Wanted: a driven wheel for a toy car of 126 g that runs on paper indoors. The datum is the wheel's outer face; depths go inward, in mm.

- Axle: 2 across, its end at depth 1.0, with a straight knurl of 2.18 over the crests from depth 1.3 to 3.7. The wheel is pushed on by hand and stops on the axle's end.
- Bearing: its end face, 5 across, is the wheel's inner stop. The wheel's running face must lie at depth 4.2.
- Tyre: an O-ring, bore 22, cord 2.5, that must not creep off.
- Chassis edge: at depth 4.3, from 8.5 above the axle upward.
- Loads: about 0.5 N of weight; 41 mN m if the wheel is held while driven; thrust 1.4 N.
- Quantity: 100,000 a year.

Acetal suits both ends of the job: it grips a knurl without cracking easily, and it slides on the bearing. The hub is 5 mm across and 4.2 mm long, with a blind bore of 1.98 mm, 3.2 mm deep, so the axle's end sets the running face. At 41 mN m the 2.4 mm of knurl loads the bore with about 2.7 MPa in shear.

The rim is 24 mm across and 3.4 mm wide. Its round groove has a root of 22.4 mm, which stretches the tyre by 0.4 mm and keeps it seated. Two mould slides form that groove.

A solid disc would sink and warp, so a 1.2 mm web joins hub and rim, with four ribs of 0.7 mm behind it. The outer face is dished by 0.2 mm. The gate sits in a shallow well at its centre, where its stub stays below the rim.

The model, in FreeCAD:

```python
"""Wheel. The closed outer face lies on z = 0, the hub points to -z."""

import math
import FreeCAD as App
import Part
from FreeCAD import Vector

DRAFT = 1
LEAD_IN = 0.3
PRESS_BORE = 1.98  # 1 % tight on the 2 mm axle; its knurl bites 0.2 and takes up the mould's scatter
WHEEL_D, WHEEL_W, WHEEL_WEB = 24, 3.4, 1.4
WHEEL_RIM_D, WHEEL_HUB_D, WHEEL_HUB_L = 20.6, 5, 4.2
WHEEL_RIBS, WHEEL_RIB_W, WHEEL_RIB_H = 4, 0.7, 1.6
WHEEL_DISH_D, WHEEL_DISH = 19, 0.2
WHEEL_MARK_D, WHEEL_MARK_PITCH, WHEEL_MARK_DEEP = 1.6, 5, 0.1
WHEEL_BORE_L = 3.2
TYRE_BORE, TYRE_CORD = 22, 2.5  # metric O-ring
TYRE_STRETCH = 0.4  # the groove's root is so much wider than the tyre's bore
TYRE_D = TYRE_BORE + 2 * TYRE_CORD


def rib_outline(inset, z):
    x0, x1 = hub_r - WHEEL_RIB_W / 2 + inset, rim_r + WHEEL_RIB_W / 2 - inset
    y = WHEEL_RIB_W / 2 - inset
    return Part.makePolygon([Vector(x0, -y, z), Vector(x1, -y, z), Vector(x1, y, z), Vector(x0, y, z), Vector(x0, -y, z)])


lean, bore_r, hub_r, rim_r = math.tan(math.radians(DRAFT)), PRESS_BORE / 2, WHEEL_HUB_D / 2, WHEEL_RIM_D / 2
bore_end = WHEEL_BORE_L - WHEEL_HUB_L
half = [
    (0, 0), (0, bore_end), (bore_r, bore_end), (bore_r, -WHEEL_HUB_L + LEAD_IN), (bore_r + LEAD_IN, -WHEEL_HUB_L),
    (hub_r - (WHEEL_HUB_L - WHEEL_WEB) * lean, -WHEEL_HUB_L), (hub_r, -WHEEL_WEB),
    (rim_r - (WHEEL_W - WHEEL_WEB) * lean, -WHEEL_WEB), (rim_r, -WHEEL_W), (WHEEL_D / 2, -WHEEL_W), (WHEEL_D / 2, 0), (0, 0),
]
profile = Part.Face(Part.makePolygon([Vector(x, 0, z) for x, z in half]))
wheel = profile.revolve(Vector(0, 0, 0), Vector(0, 0, 1), 360)
corners = [e for e in wheel.Edges if isinstance(e.Curve, Part.Circle) and abs(e.CenterOfMass.z + WHEEL_WEB) < 0.01]
wheel = wheel.makeFillet(0.5, corners)
wheel = wheel.cut(Part.makeTorus((TYRE_D - TYRE_CORD + TYRE_STRETCH) / 2, TYRE_CORD / 2, Vector(0, 0, -WHEEL_W / 2)))

rib = Part.makeLoft([rib_outline(0, -WHEEL_WEB), rib_outline(WHEEL_RIB_H * lean, -WHEEL_WEB - WHEEL_RIB_H)], True, True)
ribs = [rib.rotated(Vector(0, 0, 0), Vector(0, 0, 1), (180 + 360 * i) / WHEEL_RIBS) for i in range(WHEEL_RIBS)]
wheel = wheel.multiFuse(ribs).removeSplitter()

wheel = wheel.cut(Part.makeCone(WHEEL_DISH_D / 2 - 2 * WHEEL_DISH, WHEEL_DISH_D / 2, WHEEL_DISH, Vector(0, 0, -WHEEL_DISH)))
for y in (-WHEEL_MARK_PITCH, 0, WHEEL_MARK_PITCH):
    # the gate's well, between two marks of the mould
    wheel = wheel.cut(Part.makeCylinder(WHEEL_MARK_D / 2, WHEEL_MARK_DEEP, Vector(0, y, -WHEEL_DISH - WHEEL_MARK_DEEP)))

result = wheel
Part.show(result)
```
